A steel lip holds down a sealed battery on a petrol-driven site machine. Something soft is needed between the two, so that the battery neither rattles nor gets scored.

- Gap between the lip's underside and the battery's top: 1.7 mm.
- Flat area of the lip: 54 mm wide and 21 mm deep, starting 3 mm from the upright it is bent from. Its two outer corners have 5 mm radii.
- The battery slides in under the lip from the front, so the piece must stay on the lip.
- It has to stay springy through years of vibration, with traces of oil and petrol about, outdoors.
- One per machine, 60 a year.

With a gap of 1.7 mm, a 2 mm sheet is squeezed by 0.3 mm, or 15%. That keeps it pressed on the battery while the battery can still be pushed in under it. Nitrile rubber suits the oil and petrol.

The outline is a plain rectangle of 48 × 18 mm with 3 mm corners. Set 2 mm from the bend, it leaves 3 mm at each end and 1 mm at the front, and stays inside the lip's rounded corners. It is glued to the lip, as the sliding battery would otherwise take it along. At 60 a year I cut it by laser from sheet, without a die.

The model, in build123d:

```python
"""Battery pad."""

import math
from build123d import *

CUSHION = (48, 18, 2)


def sin(degrees):
    return math.sin(math.radians(degrees))


def tan(degrees):
    return math.tan(math.radians(degrees))


def outline(points, plane=Plane.XY):
    """A face through corners (x, y), or (x, y, radius) where they are rounded."""
    spots = [Vector(p[0], p[1]) for p in points]
    marks = []
    for k, (point, spot) in enumerate(zip(points, spots)):
        if len(point) < 3 or not point[2]:
            marks.append((spot, None, spot))
            continue
        back, ahead = (spots[k - 1] - spot).normalized(), (spots[(k + 1) % len(spots)] - spot).normalized()
        half = back.get_angle(ahead) / 2
        reach = point[2] / tan(half)
        marks.append((spot + back * reach, spot + (back + ahead).normalized() * (point[2] / sin(half) - point[2]), spot + ahead * reach))
    edges = []
    for (start, middle, end), following in zip(marks, marks[1:] + marks[:1]):
        if middle is not None:
            edges.append(Edge.make_three_point_arc(start, middle, end))
        if (following[0] - end).length > 1e-5:
            edges.append(Edge.make_line(end, following[0]))
    face = Face(Wire(edges))
    return plane * (face if face.normal_at().Z > 0 else -face)


def rounded(x0, x1, y0, y1, radius, plane=Plane.XY):
    return outline([(x0, y0, radius), (x1, y0, radius), (x1, y1, radius), (x0, y1, radius)], plane)


with BuildPart() as pad:
    extrude(rounded(-CUSHION[0] / 2, CUSHION[0] / 2, -CUSHION[1] / 2, CUSHION[1] / 2, 3), CUSHION[2])

result = pad.part
```
